Two parallel shafts in a small geared drive need their front bearings here, and the gears' centre distance depends on them. Take the screw's axis as x = 0 and the rear face of the housing's rib as z = 0, positive to the rear.

The screw's journal is moulded in glass-filled polyamide, 5.6 mm across, and swells by 0.7% in damp air. The motor's steel shaft, 2 mm, is at x = -12.25 and ends at z = -1.5. The rib is 2 mm thick and split on the shafts' plane, half in each shell, with round seats of 8 mm and 4.6 mm. The shells clamp whatever sits in them. The screw's collar, 7.4 mm across, and the pinion's end face both stand at z = 1.2.

The screw pulls forward with 47 N, and with 220 N in a knock, when the gear teeth also push with 46 N. Greased, -40 to +80 °C; 100,000 a year.

If each shaft had its own bush, the centre distance would depend on two seats in two shells. One moulding fixes it at 12.25 mm, with both core pins standing in the same mould half. Acetal runs well against polyamide and steel in grease.

A 1 mm plate lies behind the rib, and two bushes, 1.9 mm long, reach forward into the seats. The collar bears on the ring between 5.8 and 7.4 mm, about 17 mm², so a knock of 220 N gives 13 MPa. The plate is 10.5 mm wide with round ends. Even if only its ring round the screw's seat bears on the rib, some 36 mm², the shells take 6 MPa.

The screw's bore is 5.8 mm. Swelling takes 0.04 mm of its 0.2 mm of play, and the clamping takes more. The steel shaft doesn't swell, so 2.1 mm is enough there. The plate leaves 0.15 mm to the collar.

The part in CadQuery (millimetres):

```python
"""Bearing plate. The bearings of screw and motor shaft in one piece, which holds the gears' centre distance and takes the screw's pull.

Here z = 0 is the plate's front face, 0.05 mm behind the rib's rear face, and z points forward, opposite to the brief's.
"""

import cadquery as cq

GAP = 0.1
RUN_PLAY = 0.1
JOURNAL_PLAY = 0.2  # across the screw's moulded journals, which swell in damp air and run in clamped bushes
BEARING_T = 2
MODULE = 0.7
PINION_Z = 8
GEAR_Z = 27
MOTOR_X = -MODULE * (PINION_Z + GEAR_Z) / 2
SHAFT_D = 2
THREAD_D = 5.6
PLATE_H, PLATE_T, FRONT_BUSH_D, SHAFT_BUSH_D = 10.5, 1, 8, 4.6  # bearing plate

plate = (
    cq.Workplane("XY")
    .center(MOTOR_X / 2, 0)
    .slot2D(-MOTOR_X + PLATE_H, PLATE_H)
    .extrude(-PLATE_T)
)
for x, d, bore in (0, FRONT_BUSH_D, THREAD_D + JOURNAL_PLAY), (MOTOR_X, SHAFT_BUSH_D, SHAFT_D + RUN_PLAY):
    bush = cq.Workplane("XY", origin=(x, 0, 0)).circle(d / 2).extrude(BEARING_T - GAP)
    hole = cq.Workplane("XY", origin=(x, 0, -PLATE_T)).circle(bore / 2).extrude(PLATE_T + BEARING_T)
    plate = plate.union(bush).cut(hole)

result = plate
```
